Design the corner rail on which our 1U CubeSat slides in its launch pod. We need four a year of this hand. Measure from the outer edge, where the two running planes meet, and from mid-length.

- Length 113.5 ±0.1 mm; running faces at least 8.5 mm wide, edge R1.
- The panels behind lie 1.2 mm inside both planes. The satellite must keep 100 ±0.1 mm across opposite running faces; of this each leg's thickness may take ±0.02 mm, coating included. M1.6 frame threads stand 4.5 mm from the edge, at ±30 mm on the right-hand face and ±27 mm on the left-hand one, seen from outside with the upper end up. Nothing may stand proud of the running faces.
- End plates lie 6.75 mm in from each end, their edges 1.5 mm inside the planes.
- At the lower end a separate foot fills the corner from 1.8 to 8.5 mm inside both planes, up to the end plate.
- At the upper end a neighbour needs a face at least 6.5 mm square. Its 2.45 mm plunger lands 5 mm from both planes.

Stacked neighbours press with 274 N at launch.

The space outside the panels leaves 1.2 mm, so the rail is an angle with 8.5 mm legs. At a screw hole 15.7 mm² remains, and 274 N gives 17 MPa.

The lower end stays open for the foot. The upper end gets a pad 2 mm thick, reaching 7 mm from both planes, which gives the plunger and a 6.5 mm square a full face. Taken as a cantilever from one leg only, it sees 274 × 2.9 / 3.87 = 205 MPa, against 240 MPa yield; the second leg and an R3.5 fillet lower that. The fillet ends 1.25 mm short of the end plate.

I mill angle and pad in one from 6061-T6 bar, so no joint carries the stack. Hard anodising protects the sliding faces. It thickens the legs, so I mill them thinner by that growth and hold 1.2 ±0.02 mm over the coating. Countersinks 3.6 mm across keep the M1.6 heads flush.

The part in OpenSCAD (millimetres):

```openscad
// Rail. An angle with its outer edge on the z axis and its legs toward -x and -y; a neighbour's foot and plunger bear on the pad at its top.

$fn = 96;
eps = 0.01;

SIZE = 100;  // CubeSat Design Specification, 1U
LENGTH = 113.5;
MID = LENGTH / 2;
RAIL_W = 8.5;  // running faces and edge to the CubeSat Design Specification
RAIL_T = 1.2;
RAIL_R = 1;
END_PAD = 7;  // roofs the open angle at each rail's top: 6.5 square at least to the CubeSat Design Specification
END_PAD_T = 2;
END_PAD_R = 3.5;
RAIL_SCREW = SIZE / 2 - 4.5;  // screws from the middle of the satellite's 100 mm face
FRONT_SCREW = 30;  // above and below the middle; staggered so that they pass each other in the corner
SIDE_SCREW = 27;
PANEL_HOLE = 2;
CSK = 3.6;

// A round hole, down from the origin.
module bore(d, depth, lead_in = 0) {
    translate([0, 0, -depth - eps])
        cylinder(d = d, h = depth + 2 * eps);
    if (lead_in > 0)
        translate([0, 0, -lead_in])
            cylinder(r1 = d / 2, r2 = d / 2 + lead_in + eps, h = lead_in + eps);
}

module countersunk(depth, d) {
    bore(d, depth, (CSK - d) / 2);
}

module section() {
    difference() {
        hull() {
            translate([-RAIL_R, -RAIL_R])
                circle(RAIL_R);
            polygon([[0, -RAIL_W], [-RAIL_W, -RAIL_W], [-RAIL_W, 0]]);
        }
        translate([-RAIL_W - eps, -RAIL_W - eps])
            square(RAIL_W - RAIL_T + eps);
    }
}

// The pad and the fillet beneath it, rooted halfway into both legs.
module end_pad() {
    under = MID - END_PAD_T;
    root = RAIL_T / 2;
    rotate([90, 0, 0])
        translate([0, 0, root])
            linear_extrude(END_PAD - root)
                polygon(concat(
                    [[-root, MID], [-END_PAD, MID], [-END_PAD, under]],
                    [for (a = [90:-3.75:0])
                        [-RAIL_T - END_PAD_R + END_PAD_R * cos(a),
                         under - END_PAD_R + END_PAD_R * sin(a)]],
                    [[-root, under - END_PAD_R]]
                ));
}

difference() {
    union() {
        translate([0, 0, -MID])
            linear_extrude(LENGTH)
                section();
        end_pad();
    }
    for (way = [1, -1]) {
        translate([RAIL_SCREW - SIZE / 2, 0, way * FRONT_SCREW])
            rotate([-90, 0, 0])
                countersunk(RAIL_T, PANEL_HOLE);
        translate([0, RAIL_SCREW - SIZE / 2, way * SIDE_SCREW])
            rotate([0, 90, 0])
                countersunk(RAIL_T, PANEL_HOLE);
    }
}
```
